This front closes a 210 x 150 mm hole in a cabinet door to IP54 and carries the controller; sizes in mm are from the hole's centre, seen from inside, and from the door's outer face. Four 3.9 screws come through the door at (±119, ±46), a foam gasket 7 wide and 3 thick, to be squeezed to 2, follows a 256 x 170 rectangle, and a circuit board that senses 400 V has its front 4 behind the face, with 2.9 screws at (±95, ±64), (-16, ±64) and (±48, -12). A display shows 72 x 40 centred 26 up, its glass 8.5 in front of the face under a 2 thick pane, and five 16 keys at 32 pitch lie 42 down, on a rubber pad whose collars stand 15.8 off the board and need 0.3 of squeeze; up to 95 may stand in front of the door, and 500 are made a year.

Board, keys, display and seal all take their position from this part, so I mould it in one piece, in PC-ABS of grade V0 because mains voltage lies behind it.

The keypad sets the depth. Its collars need a face 15.5 mm in front of the board, or 11.5 mm in front of the door; with a 2.5 mm wall the bezel stands 14 mm proud. The pane glued to that face then clears the display by 1 mm.

The rim, 270 x 184 mm, and four 8 mm bosses seat hard on the door. A rib 1.5 mm wide ends 2 mm short of it, so the gasket is always squeezed by a third, however tight the screws are. These screws lie inside the seal, and their holes can't leak. Eight 6 mm bosses reach through the door's hole to the board. The key holes are 16.8 mm at the face, so keys don't rub. Outer walls slope 3° for the mould.

The part in CadQuery (millimetres):

```python
"""Controller bezel. Its rim and bosses seat on the door, and a rib presses a third of the way into the gasket."""

import cadquery as cq

DRAFT = 0.5
DOOR_Y = -20
BEZEL = (270, 184)
BEZEL_DEPTH = 14
CLAMPS = [(x, z) for x in (-119, 119) for z in (-46, 46)]
BEZEL_WALL = 2.5
BEZEL_SEAL = (256, 170)
BEZEL_GASKET_T = 3
BOARD_Y = -16
BOARD_SCREWS = [(x, z) for x in (-95, -16, 95) for z in (-64, 64)] + [(x, -12) for x in (-48, 48)]
DISPLAY_Z = 26
DISPLAY_WINDOW = (72, 40)
KEYS = [(x, -42) for x in (-64, -32, 0, 32, 64)]
KEY_D = 16


def rects(w, h, r):
    return cq.Sketch().rect(w, h).vertices().fillet(r)


def level(z, y=0):
    return cq.Workplane("XY", origin=(0, y, z))


def round_roots(body, z, r):
    """Rounds the roots of the walls, ribs and bosses that stand on a floor."""
    return body.edges().filter(lambda e: abs(e.Center().z - z) < 0.01).fillet(r)


BOARD_SEAT = BOARD_Y - DOOR_Y
BEZEL_FLOOR = BEZEL_WALL - BEZEL_DEPTH


def bezel_seal(width):
    w, h = BEZEL_SEAL
    height = -2 / 3 * BEZEL_GASKET_T - BEZEL_FLOOR
    outer = level(BEZEL_FLOOR).placeSketch(rects(w + width, h + width, 6 + width / 2)).extrude(height, taper=DRAFT)
    inner = level(BEZEL_FLOOR).placeSketch(rects(w - width, h - width, 6 - width / 2)).extrude(height, taper=-DRAFT)
    return outer.cut(inner)


part = (
    cq.Workplane("XY")
    .placeSketch(rects(*BEZEL, 10))
    .extrude(-BEZEL_DEPTH, taper=3)
    .faces("<Z")
    .edges()
    .fillet(3)
    .copyWorkplane(level(0))
    .placeSketch(rects(BEZEL[0] - 2 * BEZEL_WALL, BEZEL[1] - 2 * BEZEL_WALL, 10 - BEZEL_WALL))
    .cutBlind(BEZEL_FLOOR, taper=3)
    .union(bezel_seal(1.5))
    .union(level(BEZEL_FLOOR).pushPoints(CLAMPS).circle(8 / 2).extrude(-BEZEL_FLOOR, taper=DRAFT))
    .union(level(BEZEL_FLOOR).pushPoints(BOARD_SCREWS).circle(6 / 2).extrude(BOARD_SEAT - BEZEL_FLOOR, taper=DRAFT))
)
part = round_roots(part, BEZEL_FLOOR, 0.8)
part = (
    part.cut(level(0).pushPoints(CLAMPS).circle(3.2 / 2).extrude(BEZEL_FLOOR, taper=DRAFT))
    .cut(level(BOARD_SEAT).pushPoints(BOARD_SCREWS).circle(2.4 / 2).extrude(BEZEL_FLOOR - BOARD_SEAT, taper=DRAFT))
    .cut(level(-BEZEL_DEPTH, DISPLAY_Z).placeSketch(rects(*DISPLAY_WINDOW, 2)).extrude(BEZEL_WALL, taper=3))
    .cut(level(-BEZEL_DEPTH).pushPoints(KEYS).circle((KEY_D + 0.8) / 2).extrude(BEZEL_WALL, taper=3))
)

result = part
```
